400 a year: the disc that closes a track sprocket and carries a removable road wheel. Zero is the sprocket's outer face, outward positive; angles start from one common line.

- Sprocket: ring face from 186 to 256 across, eight M6 threads on a 212 circle from 0°.
- Drive hub, on half of the sprockets, flush with zero: six M8 threads on a 68 circle from 30°.
- Stub axle for the wheel, outside: 48 across, with an inward spigot of 15.96 by 6 long, and six M6 threads on a 34 circle from 0°.
- Wheel hub: three 12 mm pins on a 96 circle from 0°, standing 8 mm out of its face.
- Track: its edge runs 0.5 mm inside zero and needs guiding. Its cleats begin at a radius of 134.

Torque peaks at 160 N m. The wheel bears 1,130 N, about 80 mm outside the disc. Its tyre is 335 across, and drags sideways when the robot turns on the spot. Mud and water everywhere.

Everything here is a hole pattern in a flat disc, so it is laser cut from 6061-T6. The countersinks and the reamed 16 mm centre hole follow in a jig.

At 264 mm across it stands 4 mm proud of the sprocket and guides the track's edge, yet stays 2 mm below the cleats' roots. It is 8 mm thick, so the pins engage fully. Each carries 160 / (3 × 0.048) = 1.1 kN, or 12 MPa in the disc. Their holes are 12.3 mm, so the wheel goes on easily.

The wheel's overhang tilts the stub with 90 N m, and bends the disc to and fro at each turn. The whole disc carries that: 6 × 90,000 / (2π × 24 × 8²) = 56 MPa at the stub's edge, and about 33 MPa at the hub's screw holes, which raise it some 2.5 times, to 82. The alloy's fatigue strength is near 95. When the robot turns on the spot, the tyre's side grip adds up to 0.7 × 1,130 × 0.168 = 133 N m. The 223 N m together make 139 MPa at the stub's edge and about 200 at those holes. The alloy yields near 275, but this stress too changes sign at each turn, and at 200 MPa the alloy lasts only some 25,000 turns. The wheels stand 605 mm apart, so a full spin takes 605 / 335 = 1.8 turns, which makes about 14,000 spins. Only those count in which two wheels bear the whole laden robot, 1,130 N each; on all four the stress halves to about 100 MPa, which the alloy bears for over ten million turns.

All screws are countersunk. Those of the stub go in from behind, before the disc is fitted; those of sprocket and hub come from outside, and leave a flat face for the wheel.

The disc has to keep mud out with the wheel off too. On sprockets without a drive hub nothing would fill the six 9 mm holes for its screws, so the half for those sprockets is cut without them, with DRIVEN = False in the program. The stresses given for these holes are those of the other half. The three 12.3 mm pin holes go right through every disc, since the pins stand out as far as the disc is thick, and would stand open. So each disc comes with three headed rubber plugs, to push in from outside whenever the wheel is off. Their shanks are 13 mm across, to grip the holes, and 7 mm long, which the squeeze stretches to 7 × (13 / 12.3)² = 7.8, to stay clear of the drive hub; their heads are 18 mm across.

The part in CadQuery (millimetres):

```python
"""Sprocket cover. The sprocket's outer face, the brief's zero, lies at z = 216 here."""

import math
import cadquery as cq

CLEAR = {3: 3.4, 4: 4.5, 5: 5.5, 6: 6.6, 8: 9, 10: 11}
SUNK_HEAD = 2.24  # ISO 10642, in diameters


def circle_of(d, count, start=0):
    """Points on a bolt circle."""
    turns = [math.radians(start + 360 * k / count) for k in range(count)]
    return [(d / 2 * math.cos(a), d / 2 * math.sin(a)) for a in turns]


HUB_CIRCLE = 68
HUB_SCREWS = circle_of(HUB_CIRCLE, 6, 30)
DRIVEN = True  # False for the half whose sprockets have no drive hub: its screws' holes would let mud in
SPROCKET_OUT = 216
DISC_D, DISC_T = 264, 8  # the cover guides the main track's edge, and stays below the roots of its cleats
SPROCKET_SCREWS = circle_of(212, 8)
DRIVE_PIN = (12, 20)
DRIVE_PINS = circle_of(96, 3)
STUB_SEAT = 16
STUB_SCREWS = circle_of(34, 6)


def countersink(body, face, points, m):
    """Holes for ISO 10642 screws whose heads lie in the given face."""
    return body.faces(face).workplane().pushPoints(points).cskHole(CLEAR[m], SUNK_HEAD * m, 90)


disc = (
    cq.Workplane("XY", origin=(0, 0, SPROCKET_OUT))
    .circle(DISC_D / 2)
    .extrude(DISC_T)
    .faces(">Z")
    .workplane()
    .hole(STUB_SEAT)
)
disc = countersink(disc, "<Z", STUB_SCREWS, 6)
disc = (
    disc.faces(">Z")
    .workplane()
    .pushPoints(DRIVE_PINS)
    .hole(DRIVE_PIN[0] + 0.3)  # rubber plugs shut these while the wheel is off
)
disc = countersink(disc, ">Z", SPROCKET_SCREWS, 6)
if DRIVEN:
    disc = countersink(disc, ">Z", HUB_SCREWS, 8)

result = disc
```
